- Closes the rear of a servo motor over its encoder and wiring; comes off for service.
- Datum: the housing's rear face, z = 0, positive into the motor, and the shaft axis.
- Housing: 74 mm square with corners turned to 95 mm. Its bore is 62.5 H7 with a 20° lead-in 1 mm long. Four M3 threads, 8 mm deep, lie at x ±32, y ±16. Two notches in its rear face, 8 mm wide and 1.2 mm deep, run 3 mm in from its outer edges, to lever the lid off.
- A plastic guard, 28 mm across, is pushed on the encoder and ends at z = 0.6. The lid must keep it from working off.
- Leads loop to within 7 mm of the rear face inside the bore.
- At most 5 mm may be added to the motor's length.
- IP65, about 105 °C, no outside load but handling.
- 1,500 a year.

A flat plate would need a face gasket, squeezed unevenly by four screws. I use a spigot with an O-ring in its side instead, so the seal does not depend on screw force.

The spigot is 62.46 mm across and 5.5 mm long, short of the leads. Its groove is 2 mm wide and leaves 1.2 mm for a 1.5 mm cord, a squeeze of one fifth. The inside is hollowed to 56 mm, which leaves 2 mm of wall under the groove and room for wiring.

The plate is 3 mm thick and its inner face lies at z = 0, so the guard can move only 0.6 mm. Countersunk M3 screws add nothing to the length.

It starts as a slice of square 6063-T6 bar, turned on both sides and drilled, with its corners turned to the housing's 95 mm. Paint covers the outside.

CAD program (CadQuery, mm):

```python
"""Lid."""

import cadquery as cq

M3_CLEAR = 3.4
BODY = 74
CORNER_D = 95
LID_T = 3
LEAD_IN = 0.5
LID_SEAT = 62.5
SPIGOT_PLAY, SPIGOT_L = 0.04, 5.5
GROOVE_W = 2
GROOVE_DEPTH = 1.2
GROOVE_AT = 2.5
LID_SCREW_PITCH, LID_SINK, LID_HOLLOW = (64, 32), 6.72, 56


def corners_of(x, y):
    return [(x, y), (-x, y), (-x, -y), (x, -y)]


LID_SCREWS = corners_of(LID_SCREW_PITCH[0] / 2, LID_SCREW_PITCH[1] / 2)


def half_section(outline):
    return cq.Workplane("XZ").polyline([(d / 2, z) for d, z in outline]).close()


def spigot(seat, root, way):
    """Outline of a spigot from its root to its tip: O-ring groove and lead-in."""
    d, floor = seat - SPIGOT_PLAY, seat - 2 * GROOVE_DEPTH
    near, far = GROOVE_AT - GROOVE_W / 2, GROOVE_AT + GROOVE_W / 2
    steps = [(d, 0), (d, near), (floor, near), (floor, far), (d, far), (d, SPIGOT_L - LEAD_IN), (d - 2 * LEAD_IN, SPIGOT_L)]
    return [(size, root + way * along) for size, along in steps]


LID_SPIGOT = spigot(LID_SEAT, 0, 1)

plate = (
    cq.Workplane("XY")
    .rect(BODY, BODY)
    .extrude(-LID_T)
    .intersect(cq.Workplane("XY").circle(CORNER_D / 2).extrude(-LID_T))
)
ring = half_section([(LID_HOLLOW, 0), *LID_SPIGOT, (LID_HOLLOW, SPIGOT_L)]).revolve(360, (0, 0), (0, 1))

lid = (
    plate.union(ring)
    .faces("<Z")
    .workplane(origin=(0, 0, -LID_T))
    .pushPoints(LID_SCREWS)
    .cskHole(M3_CLEAR, LID_SINK, 90)
)

result = lid
```
